Quantity first: 200,000 a year, two per breaker. Each one is the pivot for one leg of the handle's carrier, which rocks through about 30°.

Datum is the inner face of a steel side plate 1.5 mm thick. The leg is 1.2 mm thick, runs 0.1 mm off that face and has a 4.1 mm hole. Springs work directly behind the leg, so nothing may stick out beyond its far side, 1.3 mm from the plate. On the plate's outer side there is 0.6 mm of room. Allow 130 N across each pivot, from the springs and a hard push on the handle together. The joint is greased and must last 10,000 operations.

A through-pin would cross the springs' space, so each leg gets its own short stud, fixed only in the plate. Cold heading forms the steps without cutting, and C10C stays soft enough to rivet. It is zinc plated.

The journal is 4 mm in diameter, which leaves 0.1 mm in the leg's hole, and 1.3 mm long, so it ends flush with the leg's far side. A 3 mm tail passes through the plate. The step between them seats on the inner face, and the tail is closed to a head 4 mm across and 0.5 mm high.

The stud is a cantilever, but a very short one. The load acts 0.7 mm from the plate, so 130 x 0.7 = 91 N·mm bends the 3 mm tail to about 34 MPa. Pressure on the leg is 130/(4 x 1.2) = 27 MPa.

The model, in CadQuery:

```python
"""Yoke stud."""

import cadquery as cq

YOKE_HALF = 10.7
FRAME_HALF = 12
FRAME_T = 1.5
PIN_D = 4
TAIL_D = 3
HEAD_OVER = 1
HEAD_H = 0.5


def turned(*steps):
    """A round piece from (diameter, from, to) steps along z."""
    p = cq.Workplane("XY")
    for d, z0, z1 in steps:
        p = p.union(cq.Workplane("XY", origin=(0, 0, z0)).circle(d / 2).extrude(z1 - z0))
    return p


result = turned((PIN_D, YOKE_HALF - FRAME_HALF, 0), (TAIL_D, 0, FRAME_T), (TAIL_D + HEAD_OVER, FRAME_T, FRAME_T + HEAD_H))
```
